A robot track stands on levelling screws along both sides. Each screw passes through a flat pad that sticks out from the beam. This part stiffens the pad against the beam, one on each side of it.

Datum: the beam's outer face and its underside.
- Beam: steel tube 200 mm high, 10 mm corner radius, so the flat face starts 10 mm up.
- Pad: 107 mm out from the face, 110 mm wide, from 10 to 35.4 mm up.
- Levelling screw: M20, 69 mm out, pushing up with 6 kN at worst.
- The underside of the screw's head is never lower than 83 mm up, and a spanner must swing round it on the side away from the beam.
- A cable trough starts 125 mm out.
- Painted with the frame; 4,200 a year.

The screw's 6 kN at 69 mm bends the pad's root with 414 N m, shared by two gussets. Each is S235 plate, 9.53 mm thick, laser cut, with no further work before welding.

It stands 102 mm high at the beam, of which 92 mm lies against the flat face. The stress there is 207,000 / (9.53 × 92² / 6) = 15 MPa, so the plate is stiff rather than highly stressed. It runs out 107 mm, flush with the pad and 18 mm short of the trough. Its lower edge lies 10 mm under the pad, so there is room for a weld below as well as above.

The upper edge slopes from full height, 30 mm out, to 53 mm at the front. Beside the screw it is 77 mm high, below the lowest position of the screw's head, so a spanner passes over it.

CAD program (FreeCAD, mm):

```python
"""Jack gusset, drawn lying flat: x runs out from the beam's outer face, y runs up, and the beam's underside is at y = 23."""

import FreeCAD as App
import Part
from FreeCAD import Vector

GUSSET_T = 9.53
BEAM_Z = 23
JACK_OUT = 107

corners = [(0, BEAM_Z), (JACK_OUT, BEAM_Z), (JACK_OUT, 76), (30, 125), (0, 125)]
points = [Vector(x, y, 0) for x, y in corners]
profile = Part.Face(Part.makePolygon(points + points[:1]))

result = profile.extrude(Vector(0, 0, GUSSET_T))
Part.show(result)
```
